A servo motor sticks out of the open end of a welding robot's shoulder drum and needs a lid that keeps out dust, splashed water and weld spatter (IP54), at 500 a year. From the drum's machined end face and centre line, the drum is 206 mm across with a 186 mm bore and has four M4 threads on a 198 mm circle; the motor's body stays within 78 mm of the centre and ends 97 mm beyond the face, and its plugs reach out to 85 mm between 74 and 90 mm beyond the face. The lid carries no load but its own weight on a moving arm, and fitters take it off to reach the motor.

Spatter asks for a plastic that does not keep burning, so the cap is V0-grade ABS. At this number a simple two-plate mould is justified, and the cup pulls straight off its core.

The walls are 3 mm. Inside, the cup narrows from 91 to 89 mm radius, which gives about 1.1° of draft and still clears the plugs by some 4 mm. The inner end is 102 mm from the drum's face, 5 mm past the motor. The end corner is rounded 14 mm outside and 11 inside, so the wall stays even.

The flange is 208 mm across and 2.6 mm thick. It stands 1.4 mm off the drum to squeeze a 2 mm foam strip by 30%. Its four 5.76 mm holes take pressed-in steel sleeves, which carry the screws' force to the metal so that the plastic does not creep. A 1.5 mm fillet joins cup and flange and ends where the screw heads begin.

The model, in build123d:

```python
"""Motor cap. Y is the drum's centre line and points out of the drum, whose end face lies at y = 95."""

import functools
import math
from build123d import *

def ring(d, count, start=0, at=(0, 0)):
    """Evenly spaced points on a bolt circle."""
    turns = [math.radians(start + 360 * k / count) for k in range(count)]
    return [(at[0] + d / 2 * math.cos(t), at[1] + d / 2 * math.sin(t)) for t in turns]


COVER_WALL = 3
COVER_ROUND = 1.5
FOAM_GAP = 1.4
DRUM_R = 109
DRUM_END = 95
DRUM_BORE = 186
CAP_END, CAP_SCREWS = 200, ring(198, 4, 45)
WAY = {"X": Vector(1, 0, 0), "Y": Vector(0, 1, 0), "Z": Vector(0, 0, 1)}


def level(axis, a):
    return {"X": Plane.YZ.offset(a), "Y": Plane.XZ.offset(-a), "Z": Plane.XY.offset(a)}[axis]


def spot(axis, a, at=(0, 0)):
    return Vector({"X": (a, *at), "Y": (at[0], a, at[1]), "Z": (*at, a)}[axis])


def rod(d, axis, a, b, at=(0, 0)):
    return Solid.make_cylinder(d / 2, abs(b - a), Plane(spot(axis, min(a, b), at), z_dir=WAY[axis]))


def polygon(points):
    return Face(Wire.make_polygon([Vector(p) for p in points]))


def spun(profile, axis="Z", at=(0, 0)):
    """A profile of (radius, place along the axis) revolved; a third number rounds that corner."""
    across = level(axis, 0).x_dir
    corners = [spot(axis, p[1], at) + across * p[0] for p in profile]
    face = polygon(corners)
    for corner, p in zip(corners, profile):
        if len(p) > 2:
            face = face.fillet_2d(p[2], [min(face.vertices(), key=lambda v: (Vector(v) - corner).length)])
    return Solid.revolve(face, 360, Axis(spot(axis, 0, at), WAY[axis]))


COVER_SEAT = 4
COVER_SLEEVE = 5.8


def sleeve_holes(axis, face, way, screws):
    return [rod(COVER_SLEEVE - 0.04, axis, face - way, face + way * (COVER_SEAT + 1), p) for p in screws]


@functools.cache
def motor_cap_form():
    r, w, rim, seat = DRUM_BORE / 2 + 1, COVER_WALL, DRUM_END + FOAM_GAP, DRUM_END + COVER_SEAT
    skin = spun([(0, rim), (DRUM_R - 5, rim), (DRUM_R - 5.2, seat, 1), (r, seat, COVER_ROUND), (r - 2, CAP_END, 14), (0, CAP_END)], "Y")
    room = spun([(0, DRUM_END), (r, DRUM_END), (r, rim), (r - w, rim, COVER_ROUND), (r - 2 - w, CAP_END - w, 11), (0, CAP_END - w)], "Y")
    return skin, room, sleeve_holes("Y", DRUM_END, 1, CAP_SCREWS)


def shelled(skin, room, holes):
    with BuildPart() as cover:
        add(skin)
        add(room, mode=Mode.SUBTRACT)
        add(holes, mode=Mode.SUBTRACT)
    return cover.part


result = shelled(*motor_cap_form())
```
